This plate closes the top of an open frame and carries the food cartridges and two air regulators, about 1.8 kg in all. It also steadies the upper ends of two guide rods. The cartridges are pressed down by hand into sprung cradles. Twenty a year.

Datum is its centre; x forward, y sideways. It lies between edge brackets that leave 392 mm in y, and the frame's neck is 118 mm deep in x. Mating threads and screws:

- edge brackets, M5 from above: (±30, ±186)
- rod holders below, 2.9 mm tapping screws: x −44, y ±132 and ±144
- six cartridge cradles above, 2.9 mm tapping screws from below: x −30 and 44, y −97, −63, −37, −3, 67 and 101
- regulator bracket above, M4 bolts: x −32, y 22, 42, 139 and 159

Moving parts below rise to 1.5 mm under it, but only behind x −40 and ahead of x 48, clear of the screw heads. It is in plain view and gets splashed with food.

The plate is a short bridge with many screws through it. I make it 118 x 392 mm from 6 mm yellow acrylic, laser cut, with the screw holes drilled. It wipes clean and needs no paint.

With its own 3 N the plate carries 21 N. Spread over the 372 mm between the end screws, that gives 21 · 372 / 8 = 977 N mm. Less two screw holes, the section modulus is 111 · 6² / 6 = 666 mm³, so the stress is about 1.5 MPa, low enough for acrylic under steady load. Sag would be 2.2 mm with hinged ends and 0.4 mm with clamped ones. The brackets come between, so the 1.5 mm left below is to be tested.

Pressing a cartridge into its cradles loads the plate more. A push of 50 N at mid-span brings the moment to 977 + 50 · 372 / 4 = 5627 N mm and the stress to 8.4 MPa, which acrylic bears for a moment. But it adds 8.4 mm of sag with hinged ends and 2.1 mm with clamped ones, more than the 1.5 mm. So cartridges must go in only with the moving parts lowered by at least 15 mm.

Holes are 5.5 mm for M5, 4.5 mm for M4 and 3.4 mm for the tapping screws. These bite in the cradles and holders, not in the acrylic, which would crack round a cut thread.

The part in build123d (millimetres):

```python
"""Top plate."""

from build123d import *

BOTH = (-1, 1)
CUT = Mode.SUBTRACT
M3_CLEAR, M4_CLEAR, M5_CLEAR = 3.4, 4.5, 5.5
SHEET = 6
WIDTH = 410
TOP_DEPTH = 118
OUT_Y = WIDTH / 2
NOSE = 9  # the strip of a post or bracket that shows between two panels
TOP_SCREW_X = 30
TOP_SCREW_IN = 19
GUIDE_X, GUIDE_Y = -57, 138
HOLDER_SCREW = (13, 6)
CARTRIDGES = ((107, -80), (122, -20), (87, 84))  # crown of the dome: dough, sauce, cheese
CLIPS_X = (-30, 44)
CLIP_SCREW_Y = 17
REGULATORS_Y = (32, 149)
BRIDGE_SCREW_X = -32
BRIDGE_SCREW_Y = 10


def holes(d, points):
    """Round holes in the sketch at hand."""
    with Locations(*points):
        Circle(d / 2, mode=CUT)


TOP_SCREWS = [(i * TOP_SCREW_X, j * (OUT_Y - TOP_SCREW_IN)) for j in BOTH for i in BOTH]
HOLDER_SCREWS = [(GUIDE_X + HOLDER_SCREW[0], s * GUIDE_Y + t * HOLDER_SCREW[1]) for s in BOTH for t in BOTH]
CLIP_SCREWS = [(x, y + s * CLIP_SCREW_Y) for _, y in CARTRIDGES for x in CLIPS_X for s in BOTH]
BRIDGE_SCREWS = [(BRIDGE_SCREW_X, y + s * BRIDGE_SCREW_Y) for y in REGULATORS_Y for s in BOTH]

with BuildPart() as plate:
    with BuildSketch():
        Rectangle(TOP_DEPTH, WIDTH - 2 * NOSE)
        holes(M5_CLEAR, TOP_SCREWS)
        holes(M3_CLEAR, HOLDER_SCREWS + CLIP_SCREWS)
        holes(M4_CLEAR, BRIDGE_SCREWS)
    extrude(amount=SHEET)

result = plate.part
```
